- Leads supply and bus wires, with their plugs, through a robot joint, and carries the ring that reports the output's angle. Heights are from the seat in the output flange, toward the back.
- Flange: 16.53 mm bore, from the seat 5.5 mm forward; the tube is fixed there for good.
- A plastic bush, 14 mm across and 5 mm long, is pressed into the front mouth. Its 13 mm bore must pass the largest plug, an XT30 of about 10 x 5 mm.
- A hollow shaft with a 20 mm bore spins round the tube at 3,030 rpm, up to 89.2 mm.
- Ball bearing, bore 17 mm, in that shaft at 89.2 to 93.2 mm.
- Magnet ring on a 17 mm bore at 97.4 to 101.9 mm, held by an M2 set screw.
- A wire clamp begins at 104 mm.
- Load: only the wires' drag. Yearly need: 12,000.

The plugs set the inside and the spinning shaft sets the outside. An 18 mm tube with a 14 mm bore leaves 1 mm to the shaft. With so little load, 6063-T6 is strong enough, and only the ends need turning.

The front end is turned to 16.5 mm against a shoulder. The shoulder fixes the height of the tube, and the 0.015 mm gap all round takes the adhesive. The back end is turned to 17 mm from 1 mm below the bearing to the tip, so the bearing never touches the step and the tube can slide through it as lengths vary.

A flat 0.2 mm deep at the tip gives the set screw a seat and keeps its burr off the ring's bore. The wall there is still 1.3 mm. Both mouths are chamfered, and the tube is tumbled, because wires are drawn through it.

The part in CadQuery (millimetres):

```python
"""Large cable tube. The seat in the output flange is at z = -60.5, and z runs toward the back."""

import cadquery as cq

# gear unit
spline_face = -60
web = 6
# motor, shaft and bearings
deck = 16
# cable tube, and the bearing (6703) that steadies it in the shaft's end
tube_r, tube_bore, tube_seat = 9, 7, 8.25
steady = (8.5, 11.5, 4)

LONG_POST = 18
BOARD_THICK = 1.6
TUBE_FLAT = 0.2
RING_GAP = 1.3
RING_DISC = 1.5
HUB_WIDTH = 4.5

board = deck + LONG_POST
shaft_end = board - RING_GAP
steady_at = shaft_end - steady[2]
low, top = spline_face - web, board + BOARD_THICK + RING_GAP + HUB_WIDTH


def cable_tube_profile():
    """One end sits against a shoulder in the output flange; the other runs in the bearing in the shaft, just under the encoder ring that it carries."""
    shoulder, neck = spline_face - 0.5, steady_at - 1
    return [(tube_bore, low), (tube_seat, low), (tube_seat, shoulder), (tube_r, shoulder), (tube_r, neck), (steady[0], neck),
            (steady[0], top), (tube_bore, top)]


inner, outer = cq.selectors.RadiusNthSelector(0), cq.selectors.RadiusNthSelector(-1)

tube = (
    cq.Workplane("XZ")
    .polyline(cable_tube_profile())
    .close()
    .revolve(360, (0, 0, 0), (0, 1, 0))
    .faces("<Z").edges(inner).chamfer(0.5)
    .faces("<Z").edges(outer).chamfer(0.3)
    .faces(">Z").edges(outer).chamfer(0.3)
    .faces(">Z").edges(inner).chamfer(0.4)
)

flat = (
    cq.Workplane("XY")
    .box(1, tube_r, HUB_WIDTH, centered=(False, True, False))
    .translate((steady[0] - TUBE_FLAT, 0, top - HUB_WIDTH + RING_DISC))
)

result = tube.cut(flat)
```
